Needed 20,000 times a year: a part that keeps a pipette's ejector gear train on its frame and seats its return spring. Heights are from the gear's axis at rest, depths forward from the handle's axis, sides as seen from the front: two screw bosses for 2.2 mm screws end at depth 9.2, 7.15 mm left, at −20.5 and −14; a sliding arm and a rack, side by side from 4.7 mm left to 8.8 mm right, have their fronts at depth 9; the 13.2 mm gear, front at depth 13.1, moves 7 mm down; a fixed rack begins at −11.2 on the left, and the moving rack's teeth come down to −16.5 on the right, its middle tongue, at depths 9 to 14.5, to +0.5. The spring, 4 mm across and centred at depth 11.1, is 15 mm long at rest under the arm's 3.8 mm lug at −9.5 and pushes with 1 to 2.5 N, while the handle's bore leaves 14.8 mm of depth at −26.

One moulding in glass-filled PA6 does three jobs. A plate 1.2 mm thick rests on the two bosses and lies 0.2 mm in front of arm and rack, so neither can lift off. It ends 0.5 mm below the lowest point of the moving teeth on the right and 0.2 mm below the fixed rack on the left.

A tunnel 4.3 mm wide guides the spring, which would otherwise buckle, and the arm's lug. Its closed end, 1.5 mm thick, seats the spring at −24.5.

The tunnel's roof runs on over the gear with 0.2 mm of play and keeps it on its pin. The side walls stop at −14, because the gear comes down to −13.6. The roof is 1.1 mm thick and ends at depth 14.4, just inside the handle's bore. It stops level with the gear's axis at rest, 0.5 mm below the tongue's lowest point. The tunnel is open at the top and back, so one core forms it.

The part in build123d (millimetres):

```python
"""Gear cover. The gear's axis at rest is at z = 215, the handle's axis at x = y = 0; the front is toward -y."""

from build123d import *

PLAY = 0.2
CLEAR_D = 2.4
THUMB_TRAVEL = 14
SLEEVE_TRAVEL = THUMB_TRAVEL / 2
PINION_Z = 215
ARM_FRONT = -9
GEAR_FRONT = -13.2
RACK_BACK = 8.8
ARM_SPRING_Z = 190.5
ARM_SPRING_D = 4
COVER_SCREWS, COVER_BACK, COVER_T = [(-7.15, 194.5), (-7.15, 201)], ARM_FRONT - PLAY, 1.2


def both_sides(half):
    """A symmetric outline from its right half."""
    return [*half, *[(-x, *rest) for x, *rest in reversed(half) if x]]


def front_plane(y):
    """Seen from the front at this y; its normal points to the front."""
    return Plane.XZ.offset(-y)


# Keeps rack and arm on the chassis; its tunnel seats and guides the arm's spring, and its roof runs on over the pinion
low, side, roof = ARM_SPRING_Z - 1.5, ARM_SPRING_D / 2 + 0.15, GEAR_FRONT - 0.1
with BuildPart() as cover:
    with BuildSketch(Plane.XY.offset(low)):
        Polygon(*both_sides([(side + 0.2, roof - 1.1), (side + 1.15, roof), (side + 1.25, COVER_BACK)]), align=None)
    extrude(amount=PINION_Z - low)
    with BuildSketch(front_plane(COVER_BACK)):
        Polygon((-9.4, low), (RACK_BACK, low), (RACK_BACK, 198), (0, 198), (-5.6, 203.6), (-9.4, 203.6), align=None)
        with Locations(*COVER_SCREWS):
            Circle(CLEAR_D / 2, mode=Mode.SUBTRACT)
    extrude(amount=COVER_T)
    with BuildSketch(Plane.XY.offset(ARM_SPRING_Z)):
        Polygon(*both_sides([(side, roof), (side + 0.05, COVER_BACK)]), align=None)
    extrude(amount=30, mode=Mode.SUBTRACT)
    with Locations((0, roof, PINION_Z - SLEEVE_TRAVEL - 7)):
        Box(2 * side + 2.6, 5, 20, align=(Align.CENTER, Align.MIN, Align.MIN), mode=Mode.SUBTRACT)  # room for the pinion

result = cover.part
```
